Design the ground plate for the crawler tracks of a 5.15 t mine clearer. One goes on every chain link, 84 a machine, which makes 5,040 a year.

Datum is the centre of the link's flat outer face. The chain's pitch is 119 mm and it measures 82 mm over the links. Each link has four M10 threads, 16 mm deep, at ±20 mm along the chain and ±28.5 mm across it. On the return run the hull's floor is 75 mm above the links' faces. Toward the hull there is 185 mm of room from the chain's middle.

The track should be about 300 mm wide to carry the machine on soft soil. At worst one plate takes the whole peak chain pull of 30 kN through its grip in the ground. It works in stones and grit, and crews must be able to replace single plates.

At 5,040 a year I don't want to weld a bar onto each plate. A rolled section with the gripping rib already on it only needs sawing to 300 mm and drilling.

The section is an L: a base 110 mm long and 8 mm thick, with one rib at its edge, 40 mm high overall. On the 119 mm pitch the base leaves 9 mm between neighbours. The rib stands 32 mm clear of the base and stays well below the hull's floor.

If one rib takes all 30 kN at half its height, its root sees 30,000 x 16 / 3,200 = 150 MPa; right at the tip it would be 300 MPa. Wear steel of 450 HB carries that easily, and I choose it for its life in grit.

The inner corner between rib and base has a radius of 8 mm. Rolls can't make a sharp one, and hard steel would crack there first. The bolt heads still clear the radius by 9 mm.

Four 11 mm holes match the link's threads. The bolts go in from outside, so one plate comes off without opening the chain.

The model, in build123d:

```python
"""Track shoe.

X runs along the chain from the base's ribbed edge, Y outward from the link's face, Z across the chain from its middle.
The centre of the link's face, the brief's datum, lies at X = 55.
"""

from build123d import *

def grid(xs, ys):
    return [(x, y) for x in xs for y in ys]


UP = (0, 1, 0)
PLATE = 8
CLEAR = {4: 4.5, 5: 5.5, 6: 6.6, 8: 9, 10: 11, 12: 13.5, 16: 17.5}  # ISO 273 clearance holes
SHOE = (110, 40, PLATE, 300)
SHOE_ROOT = 8  # radius between rib and base, for the rolls and against cracks
SHOE_BOLTS = grid((-20, 20), (28.5, -28.5))


def contour(*corners, mode=Mode.ADD):
    """A closed outline in the open sketch; a corner (x, y, r) is rounded."""
    with BuildSketch(mode=Mode.PRIVATE) as shape:
        Polygon(*[corner[:2] for corner in corners], align=None)
        for x, y, radius in (corner for corner in corners if len(corner) == 3):
            fillet(shape.vertices().sort_by_distance((x, y, 0))[0], radius)
    add(shape.sketch, mode=mode)


def drill(diameter, way, depth, *points):
    with Locations(*[Plane(point, z_dir=way) for point in points]):
        Cylinder(diameter / 2, depth, align=(Align.CENTER, Align.CENTER, Align.MIN), mode=Mode.SUBTRACT)


def angle_bar(width, height, wall, length, root):
    with BuildPart() as part:
        with BuildSketch():
            contour((0, 0), (width, 0), (width, wall), (wall, wall, root), (wall, height), (0, height))
        extrude(amount=length / 2, both=True)
    return part.part


with BuildPart() as part:
    add(angle_bar(*SHOE, SHOE_ROOT))
    drill(CLEAR[10], UP, PLATE, *[(SHOE[0] / 2 + x, 0, z) for x, z in SHOE_BOLTS])

result = part.part
```
